- Upright wall of a chiller's oil reservoir. It holds 5 L of silicone oil at -80 to -10 °C, with at least 0.5 L free above. No pressure.
- Datum: its lower edge, to which a flat bottom is welded.
- It hangs from a welded flange whose underside is 431 mm up. Above the flange it passes an insulating ring of 140.7 mm bore.
- The lid's 20 mm skirt stands on a rubber ring whose top is 497 mm up, and the lid rests on the shell's mouth.
- The lid's plug reaches 30 mm into the mouth. Its seal, a 4 mm O-ring on a 129.7 mm groove floor, has to be squeezed to 3.5 mm. It is pushed in by hand, often.
- A 12.7 mm return pipe enters level, 365 mm up, and is welded in.
- The neck is at room temperature; little heat may reach the oil through it.
- 150 a year.

Welded 304 tube of 139.7 x 1.5 mm answers most of this brief as bought. It passes the insulating ring, and its bore, where it is true to 136.7 mm, squeezes the O-ring to 3.5 mm. It is sawn to 517 mm, which brings the mouth up to the lid.

- **Volume:** 5 L stand 341 mm deep. From there to the plug are 146 mm, or 2.1 L.
- **Wall:** the oil's weight hardly loads it, so heat decides. Between oil and flange it conducts 15 x 0.000651 x 105 / 0.09 = 11 W with the oil at -80 °C. A 3 mm wall would let in twice that.
- **Mouth:** the lathe opens the last 3.5 mm at 15°, to 138.6 mm. The O-ring is about 137.7 mm across before it is squeezed, so it enters freely. A square edge would shave it.
- **Seal seat:** the O-ring is squeezed by only 0.5 mm. A bore 1 mm too wide, which ordinary welded tube may have, takes all of that, and a raised seam inside would leak. So the seam is dressed flush over the top 30 mm, and an expander rounds and opens that length to a bore of 136.5 to 136.9 mm, which is gauged before the lead-in is turned. A tube that is wider as bought is not used.
- **Return hole:** 12.8 mm, drilled through one side only. Its lower edge is 18 mm above the full oil level.

The model, in build123d:

```python
"""Reservoir shell."""

import math
from build123d import *

PX = (1, 0, 0)
CUT = Mode.SUBTRACT
PLATE_T = 3
RESERVOIR = Vector(-222, -122, 475)
SHELL_D, SHELL_T, NECK_Z = 139.7, 1.5, 995
LEAD_IN, LEAD_IN_ANGLE = 3.5, 15  # in the reservoir's mouth, which is wider there than the ring
RETURN_Z = 843


def rods(starts, way, d, length, mode=Mode.ADD):
    add([Solid.make_cylinder(d / 2, length, Plane(Vector(start), z_dir=way)) for start in starts], mode=mode)


def drill(starts, way, d, depth):
    rods(starts, way, d, depth, CUT)


def turned(*profile, mode=Mode.ADD):
    """Revolves (radius, z) corners about z."""
    revolve(Face(Wire.make_polygon([(r, 0, z) for r, z in profile])), Axis.Z, mode=mode)


bore, top = SHELL_D / 2 - SHELL_T, NECK_Z - RESERVOIR.Z - PLATE_T
with BuildPart() as shell:
    mouth = bore + LEAD_IN * math.tan(math.radians(LEAD_IN_ANGLE))
    turned((bore, 0), (SHELL_D / 2, 0), (SHELL_D / 2, top), (mouth, top), (bore, top - LEAD_IN))
    drill([(0, 0, RETURN_Z - RESERVOIR.Z - PLATE_T)], PX, 12.8, SHELL_D)

result = shell.part
```
